- Bearing for the driven side of a finger joint in a robot hand.
- Shaft: hardened and tempered steel, 4.48 mm across, turning 90° back and forth at up to 60°/s.
- Seat: a 5.5 mm hole through an aluminium wall 2.15 mm thick. Take the wall's inner face as the datum.
- On the inner side a bronze gear with an 8 mm hub runs 0.45 mm from the wall. This part must keep the gear in place sideways, with about 0.05 mm of play.
- On the outer side a moving link passes 0.2 mm from the wall, so nothing may stand out there.
- It has to go in from the inner side, through a slot 5.3 mm wide.
- Peak load about 105 N: half of 150 N from the gear teeth and half of 60 N from the finger.
- Grease from the gear, dry rooms, 500 a year.

The motion is slow and goes back and forth, so an oil film never builds up. Phosphor bronze on steel with a little grease tolerates that. Over 4.5 mm of shaft and 2.5 mm of length, 105 N gives 9 MPa, which is modest for bronze.

A ball bearing would not fit a wall of 0.5 mm round the shaft.

I add a flange on the gear's side, 0.4 mm thick and 6.6 mm across. It fills the 0.45 mm gap to leave the 0.05 mm of play, and it stays within the 8 mm hub. The sleeve is 2.1 mm long and ends 0.05 mm inside the outer face.

The outside is 5.52 mm for a light press, with a 0.15 mm chamfer to start it. The bore is 4.53 mm, 0.05 mm over the shaft. Bore, outside and flange are all turned in one chucking and the piece is parted off, so they run true to each other.

CAD program (CadQuery, mm):

```python
"""Joint bush."""

import cadquery as cq

PRESS = 0.02
RUN = 0.03
FLANGE_T = 0.4  # thickness of the flange
BORE, D, LENGTH, FLANGE = 4.5, 5.5, 2.1, 6.6

bore, r, end = (BORE + RUN) / 2, (D + PRESS) / 2, -LENGTH
bush = (
    cq.Workplane("XZ")
    .polyline([
        (bore, FLANGE_T),
        (FLANGE / 2, FLANGE_T),
        (FLANGE / 2, 0),
        (r, 0),
        (r, end + 0.15),
        (r - 0.15, end),
        (bore, end),
    ])
    .close()
    .revolve(360, (0, 0, 0), (0, 1, 0))
)

result = bush
```
